- Closes the left side of a lift carriage and holds the moving end of its cable chain.
- Datum: the carriage's lower front edge; x backward, z up. The carriage is 515 mm high; its plate is 25.4 mm thick, but 22.4 mm along its side edges, where the back is milled.
- M5 threads in the plate's edge: x 12.7; z 68, 257, 446.
- The fixed column's front is at x 80.4, and its side 6.5 mm inside the cheek's inner face.
- Frames of the fabric covers, M4 threads: x 66.3; z -4 and 519.
- Cable chain's bracket: foot 35 x 50 mm, top edge at z 313, 5.5 mm holes at x -43.7, z 305 and 275. Chain and cables: under 50 N.
- A 26 mm motor plug must pass at (40.4, 278).
- An M6 grease nipple at (38.4, 190).
- 120 a year.

Everything here lies in one plane and the loads are small, so one laser-cut sheet of S235, 3.04 mm thick and powder coated, does all the jobs without a bend.

The main panel is 84 x 515 mm. It ends 3.6 mm behind the column's front, which hides the gap, and it passes the column's side at 6.5 mm.

An ear 50 mm high reaches 61 mm forward of the carriage to carry the chain's bracket on its full foot. Two small lobes, 14 mm across, stand out above and below for the screws of the cover frames.

The cable opening is 30 mm, so the 26 mm plug goes through before a slit grommet closes round the cable. The nipple's thread has only three turns in this sheet, which is enough for a nipple that is pressed on by a grease gun.

The model, in FreeCAD:

```python
"""Left cheek, drawn flat: x runs backward and y up (the brief's z) from the carriage's lower front edge; z runs inward from the sheet's outer face."""

import FreeCAD as App
import Part
from FreeCAD import Vector

T3 = 3.04
T8 = 7.94
T25 = 25.4
CLEAR = {3: 3.4, 4: 4.5, 5: 5.5, 6: 6.6, 8: 9, 10: 11, 12: 13.5}


def grid(xs, ys):
    return [(x, y) for x in xs for y in ys]


def row(first, pitch, count):
    return [first + k * pitch for k in range(count)]


COLUMN_DEEP = 310
PAD_T = 15.875
BED_T = 3
X_PAD = -COLUMN_DEEP / 2 - PAD_T
X_RAIL = X_PAD - BED_T
BLOCK_H = 55
Z_CARRIAGE = 2282
CARRIAGE_H = 515
CHEEK_DEEP = 84
CARRIAGE_T = T25  # the carriage plate's thickness
SEAT_DEPTH = 3  # milled off the plate's back for the guide blocks, out to its side edges
X_SEAT = X_RAIL - BLOCK_H
X_CARRIAGE_BACK = X_SEAT + SEAT_DEPTH
X_CARRIAGE = X_CARRIAGE_BACK - CARRIAGE_T
CHEEK_SCREW_X, CHEEK_ROW = CARRIAGE_T / 2, row(68, 189, 3)
CHEEK_SCREWS = grid([CHEEK_SCREW_X], CHEEK_ROW)
CHEEK_CABLE_HOLE = (CARRIAGE_T + 15, 278)
GLAND_D = 30
RACK_NIPPLE_TAP = (CARRIAGE_T + 13, 190)  # in the left cheek
BELLOWS_X = -243
FRAME_LUG_R = 8
SIDE_LUG_X = 58
CHEEK_FRAME_SCREWS = grid([BELLOWS_X + SIDE_LUG_X - X_CARRIAGE], (-T8 / 2, CARRIAGE_H + T8 / 2))
DRAG_X = -180
DRAG_R = 115
DRAG_ENDS = (2595, 1920)
DRAG_TONGUE = (35, 50, 5)
DRAG_ROW = (-8, -38)
EAR_X, EAR_Z = DRAG_X - DRAG_R - X_CARRIAGE, DRAG_ENDS[0] - Z_CARRIAGE
EAR_HOLES = [(EAR_X, EAR_Z + z) for z in DRAG_ROW]


def rods(d, points):
    return [Part.makeCylinder(d / 2, T3, Vector(x, y, 0)) for x, y in points]


def cheek():
    plate = Part.makeBox(CHEEK_DEEP, CARRIAGE_H, T3)
    # lobes for the bellows' frames
    plate = plate.fuse(rods(2 * FRAME_LUG_R - 2, CHEEK_FRAME_SCREWS)).removeSplitter()
    return plate.cut(rods(CLEAR[5], CHEEK_SCREWS) + rods(CLEAR[4], CHEEK_FRAME_SCREWS))


# ear for the drag chain
ear = Part.makeBox(
    DRAG_TONGUE[0] / 2 - EAR_X,
    DRAG_TONGUE[1],
    T3,
    Vector(EAR_X - DRAG_TONGUE[0] / 2, EAR_Z - DRAG_TONGUE[1], 0),
)
plate = cheek().fuse(ear).removeSplitter()
plate = plate.cut(
    rods(CLEAR[5], EAR_HOLES)
    + rods(6, [RACK_NIPPLE_TAP])
    + rods(GLAND_D, [CHEEK_CABLE_HOLE])
)

result = plate.removeSplitter()
Part.show(result)
```
